Task: the housing that collects air from a small centrifugal fan in a robot vacuum's bin and holds its motor. Origin: the fan's axis, on the face of the plate it is fixed to. y points forward, x to the right when seen from the plate's side with y up, depth away from the plate.

- The plate holds the air inlet and has 2.6 mm holes at (−22.5, 11.5), (29.5, 11.5) and (−23.5, −11.5); it is 1.8 mm thick.
- Impeller: 39 mm in diameter. Its tips stand 11.9 mm from the motor's face and need 0.6 mm to the plate. Seen from the plate's side it turns clockwise.
- Motor: 10 mm boss, two M2.5 threads 16 mm apart on x; 12,000 rpm, 0.004 N m, 60 g.
- Air leaves rearward through a slotted panel about 24 mm behind the axis.
- Walls of the room: 26.7 mm ahead of the axis, 40 mm to each side.
- Quantity: 50,000 a year.

Air leaving the impeller needs a passage that grows toward the outlet. A round chamber with its centre moved 3.8 mm from the fan's axis does that with the simplest mould. The gap round the impeller grows from about 2 to nearly 10 mm in the direction of rotation. At the rear the chamber is cut off 20.5 mm behind the axis, which opens a mouth about 34 mm wide facing the panel.

The motor's face sits 12.5 mm from the plate: 11.9 for the impeller and 0.6 for clearance. The floor is 2 mm thick, with a 10.1 mm hole that centres the motor's boss and two 2.8 mm screw holes.

It is injection moulded in ABS, open toward the plate, which serves as its lid. Three bosses with 1.75 mm pilots take 2.2 mm screws driven through the plate. The front wall ends 25.5 mm ahead of the axis, inside the room.

The part in FreeCAD (millimetres):

```python
"""Fan scroll. The fan's axis stands at x = 0, y = -141.5; the plate's face is z = 59.5, and z rises toward the plate."""

import math
import FreeCAD as App
import Part
from FreeCAD import Vector

WALL = 2
DRAFT = 1
RIB_DRAFT = 0.6
CORNER = WALL / 2
SMALL_PILOT = 1.75
SMALL_BOSS = 5.2
MOTOR_BOSS = 10
MOTOR_SCREW_PITCH = 16
PLATE_Z = 59.5
FAN_Y = -141.5
FAN_Z = 47
SCROLL_AT, SCROLL_R, SCROLL_END = (3.5, -143), 25.2, -162
SCROLL_SCREWS = [(-22.5, -130), (29.5, -130), (-23.5, -153)]


def tapered(diameter, at, z0, z1, draft=DRAFT):
    """The disc at z0, drawn to z1 and narrowing on the way."""
    height = abs(z1 - z0)
    way = Vector(0, 0, 1 if z1 > z0 else -1)
    end_radius = diameter / 2 - height * math.tan(math.radians(draft))
    return Part.makeCone(diameter / 2, end_radius, height, Vector(*at, z0), way)


def tub(diameter, at, z0, z1, radius=CORNER, draft=DRAFT):
    """The room within a moulding's walls, open at z0, with round corners."""
    solid = tapered(diameter, at, z0, z1, draft)
    return solid.makeFillet(radius, [e for e in solid.Edges if abs(e.CenterOfMass.z - z1) < 0.01])


def holes(diameter, places, z0, z1):
    return [Part.makeCylinder(diameter / 2, z1 - z0, Vector(*at, z0)) for at in places]


def pilots(diameter, places, z0, z1):
    """Deep holes, which narrow from z0 on so that their pins draw."""
    return [tapered(diameter, at, z0, z1, RIB_DRAFT) for at in places]


def motor_screws(at):
    return [(at[0] + side * MOTOR_SCREW_PITCH / 2, at[1]) for side in (1, -1)]


# Its wall stands off the impeller's centre, and opens toward the exhaust panel
floor = FAN_Z + WALL
lean = (PLATE_Z - FAN_Z) * math.tan(math.radians(DRAFT))
front = Part.Face(Part.makePolygon([
    Vector(-50, SCROLL_END, FAN_Z),
    Vector(-50, -100, FAN_Z),
    Vector(-50, -100, PLATE_Z),
    Vector(-50, SCROLL_END + lean, PLATE_Z),
    Vector(-50, SCROLL_END, FAN_Z),
])).extrude(Vector(100, 0, 0))

scroll = tapered(2 * SCROLL_R + 3.6, SCROLL_AT, FAN_Z, PLATE_Z).common(front)
scroll = scroll.multiFuse([tapered(SMALL_BOSS + 0.6, at, FAN_Z, PLATE_Z) for at in SCROLL_SCREWS]).removeSplitter()
scroll = scroll.cut(tub(2 * SCROLL_R + 0.6, SCROLL_AT, PLATE_Z, floor))
for hole in (
    pilots(SMALL_PILOT, SCROLL_SCREWS, PLATE_Z, floor)
    + holes(MOTOR_BOSS + 0.1, [(0, FAN_Y)], FAN_Z, floor)
    + holes(2.8, motor_screws((0, FAN_Y)), FAN_Z, floor)
):
    scroll = scroll.cut(hole)

result = scroll.removeSplitter()
Part.show(result)
```
